This piece covers the front left corner of an indoor transport robot and holds its corner light.

The front face is 402 mm ahead of the drive axle and the flank 365 mm left of the centre line. The corner between them is cut off by 100 mm lengthwise and 140 mm across. The front cover's seam is 207 mm from the centre line, the side cover's 277 mm ahead of the axle; leave 1.5 mm gaps. Both covers run from 22 mm above the floor, set back 10 mm, to flush at 37 mm. At these seams both lean in from 123 mm, reaching 23 mm at 147 mm.

The base plate's top is at 31 mm and its edge 29 mm inside the skin. Fixing is from below, through the plate.

The light is a 10 mm deep acrylic guide, a 6 mm band along the cut face with its top at 108 mm and its front end turned down to 73 mm. An LED tape, 110 x 4 mm, sticks to its back. Door frames will be hit. One per robot, 100 a year.

Three faces, a light seat and fixing lugs in one piece would need a tool with slides. At 100 a year I print it upright in PETG, with supports, then fill and paint it.

The shell has walls of about 3 mm and follows the covers' profile round the corner from seam to seam. Flanges at foot and top reach 27 mm behind the face and stiffen it against knocks.

A boss reaches 14 mm behind the cut face. The guide's seat is 11.1 mm deep, for the 10 mm guide, its glue and 1 mm of sinking, so a door frame meets the skin before the acrylic. A 112 x 6 mm window through the boss lets the tape reach the guide's back. The recess under the light has a floor that leans 16 degrees.

Two lugs, 16 mm wide and 10 mm thick, stand on the base plate. Each runs up the wall as a gusset and has a 6.4 mm hole for an M5 heat-set insert, 40 mm behind the face.

The part in FreeCAD (millimetres):

```python
"""Left corner."""

import FreeCAD as App
import Part
from FreeCAD import Vector

LENGTH = 804
WIDTH = 730
CUT_X, CUT_Y = 100, 140  # what the four corners cut off
SEAM_X, SEAM_Y, SEAM_GAP = 277, 207, 1.5
SKIRT_Z, CHIN_Z, CHIN_IN = 22, 37, 10
SHOULDER_Z, SILL_Z, SILL_IN = 123, 147, 23
WALL = 3
COVER_DEPTH = 27
LIGHT_H = 6
LIGHT_DEEP = 10
BOND = 0.1  # the glue under a light guide
BROW_TIP, BROW_KNEE, BROW_END, BROW_R, BROW_TILT = (12, 73), (28, 108), 161, 16, 16
BROW_HEEL = (157, 102)
BROW_SUNK, BROW_BOSS = 1, 14
CORNER_LUGS = (22, 150)
BRACKET_W = 24
BRACKET_L = 46
BRACKET_SCREW = 37
LUG_T = 10
INSERT_D = 6.4
BASE_Z, BASE_T = 25, 6
FLOOR_Z = BASE_Z + BASE_T
TAPE_L = 110
CORNER_TAPE_AT = 98
# x runs along the corner's face, y up and z outward
CORNER = App.Placement(Vector(-LENGTH / 2, CUT_Y - WIDTH / 2, 0),
                       App.Rotation(Vector(CUT_X, -CUT_Y, 0), Vector(0, 0, 1), Vector(-CUT_Y, -CUT_X, 0), "ZXY"))

CHIN = [(CHIN_IN, SKIRT_Z), (0, CHIN_Z)]
SHOULDER = [(0, SHOULDER_Z), (SILL_IN, SILL_Z)]


def polygon(points):
    """A closed wire through the points."""
    return Part.makePolygon(points + points[:1])


def corner(section):
    """A section led round the front left corner, from seam to seam."""
    left, front = -LENGTH / 2, -WIDTH / 2
    start = -SEAM_Y - SEAM_GAP / 2
    path = Part.makePolygon([Vector(left, start, 0), Vector(left, front + CUT_Y, 0),
                             Vector(left + CUT_X, front, 0), Vector(-SEAM_X - SEAM_GAP / 2, front, 0)])
    outline = polygon([Vector(left + inset, start, height) for inset, height in section])
    return path.makePipeShell([outline], True, False, 1)  # solid, mitred at the bends


def corner_screw(along, inset=WALL + BRACKET_SCREW):
    """Where a corner piece's lug is screwed, in plan."""
    spot = CORNER.multVec(Vector(along, 0, -inset))
    return spot.x, spot.y


def corner_lugs(section, places=CORNER_LUGS):
    lugs = []
    for along in places:
        outline = polygon([Vector(along - BRACKET_W / 3, height, -inset) for inset, height in section])
        lug = Part.Face(outline).extrude(Vector(2 * BRACKET_W / 3, 0, 0))
        lugs.append(lug.transformed(CORNER.toMatrix()))
    return lugs


def rounded_block(points, deep, radius):
    """A polygon drawn out inward, with its last corner rounded."""
    block = Part.Face(polygon([Vector(x, y, 0) for x, y in points])).extrude(Vector(0, 0, -deep))
    middle = Vector(points[-1][0], points[-1][1], -deep / 2)
    edges = [e for e in block.Edges if (e.CenterOfMass - middle).Length < 0.001]
    return block.makeFillet(radius, edges)


def brow(deep):
    """The corner light's recess, without its sloping floor."""
    return rounded_block([BROW_TIP, BROW_HEEL, (BROW_END, BROW_KNEE[1]), BROW_KNEE], deep, BROW_R)


def above_facet(low, high, tilt):
    """The room over the plane through a recess's lower edge that leans inward as it rises."""
    along = Vector(*high, 0) - Vector(*low, 0)
    turn = App.Rotation(Vector(1, 0, 0), along) * App.Rotation(Vector(1, 0, 0), -tilt)
    room = Part.makeBox(200, 100, 50, Vector(-20, -50, 0))
    return room.transformed(App.Placement(Vector(*low, 0), turn).toMatrix())


def brow_light(deep):
    """The corner light: a bar with its front end turned down."""
    rise = (Vector(*BROW_KNEE, 0) - Vector(*BROW_TIP, 0)).normalize()
    foot = Vector(*BROW_TIP, 0) + Vector(LIGHT_H / rise.y, 0, 0) - rise * 5
    knee = foot + rise * ((BROW_HEEL[1] - foot.y) / rise.y)
    under = rounded_block([(foot.x, foot.y), (BROW_END + 9, foot.y), (BROW_END + 9, knee.y), (knee.x, knee.y)],
                          deep, BROW_R - LIGHT_H)
    return brow(deep).cut(under)


def make_left_corner():
    back = WALL + BRACKET_L
    shell = corner([(COVER_DEPTH, SKIRT_Z), *CHIN, *SHOULDER, (COVER_DEPTH, SILL_Z), (COVER_DEPTH, SILL_Z - WALL), (SILL_IN + 1, SILL_Z - WALL - 1),
                    (WALL, SHOULDER_Z - 1.5), (WALL, CHIN_Z + 1), (CHIN_IN + 2, SKIRT_Z + WALL), (COVER_DEPTH, SKIRT_Z + WALL)])
    lugs = corner_lugs([(back, FLOOR_Z), (back, FLOOR_Z + LUG_T), (COVER_DEPTH, FLOOR_Z + LUG_T), (2, FLOOR_Z + 35), (2, CHIN_Z), (CHIN_IN + 1, SKIRT_Z + 2), (COVER_DEPTH - 6, SKIRT_Z + 2), (COVER_DEPTH, FLOOR_Z)])
    recess = brow(BROW_BOSS).common(above_facet(BROW_TIP, BROW_HEEL, BROW_TILT))
    seat = brow_light(BROW_SUNK + LIGHT_DEEP + BOND)

    # boss behind the light
    boss = Part.Face(polygon([Vector(BROW_TIP[0] - 3, BROW_TIP[1] - 16, -1), Vector(BROW_END + 3, BROW_HEEL[1] - 16, -1),
                              Vector(BROW_END + 3, BROW_KNEE[1] + WALL, -1), Vector(BROW_TIP[0] - 3, BROW_KNEE[1] + WALL, -1)]))
    boss = boss.extrude(Vector(0, 0, 1 - BROW_BOSS)).transformed(CORNER.toMatrix())
    cover = shell.fuse(lugs + [boss]).removeSplitter()

    # window for the LED tape
    window = Part.makeBox(TAPE_L + 2, LIGHT_H, BROW_BOSS,
                          Vector(CORNER_TAPE_AT - (TAPE_L + 2) / 2, BROW_KNEE[1] - LIGHT_H, -BROW_BOSS))
    for tool in (recess, seat, window):
        cover = cover.cut(tool.transformed(CORNER.toMatrix()))

    holes = [Part.makeCylinder(INSERT_D / 2, LUG_T, Vector(*corner_screw(u), FLOOR_Z)) for u in CORNER_LUGS]
    return cover.cut(holes).removeSplitter()


result = make_left_corner()
Part.show(result)
```
